On a hub-geared drive wheel, this piece closes the fixed axle and carries its outer bearing, 80 x 100 x 10 mm, which begins 0.3 mm outboard of the datum and brings 1420 N. The datum is the end face of three posts, 68 mm across, with a 31.98 mm centring lip 3 mm high and six M5 threads at 27.5 mm radius, 13° to each side of 60°, 180° and 300°; three 10 mm planet pins stand 5.4 mm proud at 24 mm radius, at 0°, 120° and 240°, and may each push sideways with 530 N. It must hold the bearing's inner ring outboard through a 0.46 mm shim, let a tool reach the sun gear on the axis, come off again for service, and stay within 13.8 mm of the datum, where a cover begins; the yearly need is 800.

Bearing seat, register and post face decide whether the two main bearings line up, so all three are turned in one chucking from C45.

The 32 mm register centres the piece on the lip. The pin holes are 10.04 mm, so the pins set its angle without fighting the register. Six sunk M5 screws hold it by friction: at about 5 kN each and 0.12, that is 3.6 kN. The bearing asks 1420 N and the pins 3 x 530 x 24 / 27.5 = 1390 N.

An 86 mm lip, 1.5 mm thick, presses through the shim on the bearing's inner ring alone. The 79.99 mm journal runs up to it. Behind each pin seat an M6 thread goes right through. It vents the seat and takes a screw that jacks the piece off the pins. A 16 mm hole on the axis admits the tool that backs the sun. Overall thickness is 12.3 mm.

CAD program (CadQuery, mm):

```python
"""Outer spindle."""

import math
import cadquery as cq

PILOT = 0.04
SEAT = 0.01
CLEARANCE = {2.5: 2.9, 3: 3.4, 4: 4.5, 5: 5.5, 6: 6.6}
COUNTERBORE = {4: 8, 5: 10, 6: 11}
MAIN_BEARING = (80, 100, 10)
INPUT_WASHER = (8, 14, 0.5)
PLANETS = 3
MODULE_2 = 1
SUN_2 = 24
PLANET_2 = 24
WIDTH_2 = 18
ORBIT_2 = MODULE_2 * (SUN_2 + PLANET_2) / 2
END_PLAY = 0.1  # on each side of a planet
SIDE_ROOM = INPUT_WASHER[2] + END_PLAY
SUN_1_AT = 32
FIXED_RING_W = 11
CARRIER_AT = SUN_1_AT + FIXED_RING_W
CARRIER_T = 5
WEB_AT = CARRIER_AT + CARRIER_T + 0.5
WEB_T = 6.5
FLOOR_AT = WEB_AT + WEB_T
PLANET_2_AT = FLOOR_AT + SIDE_ROOM
OUTER_AT = PLANET_2_AT + WIDTH_2 + SIDE_ROOM
POST_PILOT_D, POST_PILOT_L, BACKING_HOLE_D = 32, 3, 16  # a lip on the three posts centres the outer spindle
POST_SCREW_R = 27.5
POST_SCREW_SPREAD = 13
POST_THREAD = 5
POST_SINK = 5.5
PIN_2_D, PIN_2_L, VENT_D, SEAT_LEAD = 10, 30, 6, 0.4  # the outer spindle's vents are tapped M6, to jack it off the pins
PIN_2_AT = (FLOOR_AT + OUTER_AT - PIN_2_L) / 2
OUTER_MAIN_AT = OUTER_AT + 0.3
INNER_SHOULDER_D = 86
SHIM_T = 0.46
OUTER_T = OUTER_MAIN_AT + MAIN_BEARING[2] + 2 - OUTER_AT


def polar(r, angle):
    return r * math.cos(math.radians(angle)), r * math.sin(math.radians(angle))


PLANET_ANGLES = [360 * k / PLANETS for k in range(PLANETS)]
POST_SCREWS = [polar(POST_SCREW_R, a + 180 / PLANETS + side * POST_SCREW_SPREAD) for a in PLANET_ANGLES for side in (-1, 1)]

JOURNAL_D = MAIN_BEARING[0] - SEAT
POST_PILOT_END = OUTER_AT + POST_PILOT_L
PIN_2_SLIP_D = PIN_2_D + PILOT
SHIM_AT, REGISTER_END = OUTER_MAIN_AT + MAIN_BEARING[2], POST_PILOT_END + 0.5
LIP_AT = SHIM_AT + SHIM_T
PIN_2_SEAT = PIN_2_AT + PIN_2_L - OUTER_AT + 0.3

# Journal and shoulder, bored for the posts' lip
spindle = (
    cq.Workplane("XY")
    .circle(JOURNAL_D / 2)
    .extrude(LIP_AT - OUTER_AT)
    .faces(">Z")
    .workplane()
    .circle(INNER_SHOULDER_D / 2)
    .extrude(OUTER_AT + OUTER_T - LIP_AT)
    .faces("<Z")
    .workplane()
    .cboreHole(BACKING_HOLE_D, POST_PILOT_D, REGISTER_END - OUTER_AT)
)
spindle = spindle.faces(">Z").edges().chamfer(0.5)
spindle = spindle.faces("<Z").edges(cq.selectors.RadiusNthSelector(0)).chamfer(0.5)
spindle = spindle.faces("<Z").edges(cq.selectors.RadiusNthSelector(-1)).chamfer(0.6)

# Pin seats with a lead-in, each with a vent from its floor
spindle = (
    spindle.copyWorkplane(cq.Workplane("XY"))
    .polarArray(ORBIT_2, 0, 360, PLANETS)
    .circle(PIN_2_SLIP_D / 2)
    .cutBlind(PIN_2_SEAT)
)
spindle = spindle.faces("<Z").edges(cq.selectors.RadiusNthSelector(0)).chamfer(SEAT_LEAD)
spindle = (
    spindle.copyWorkplane(cq.Workplane("XY"))
    .polarArray(ORBIT_2, 0, 360, PLANETS)
    .circle(VENT_D / 2)
    .cutThruAll()
)

# Post screws
spindle = (
    spindle.copyWorkplane(cq.Workplane("XY", origin=(0, 0, OUTER_T)))
    .pushPoints(POST_SCREWS)
    .cboreHole(CLEARANCE[POST_THREAD], COUNTERBORE[POST_THREAD], POST_SINK)
)

result = spindle
```
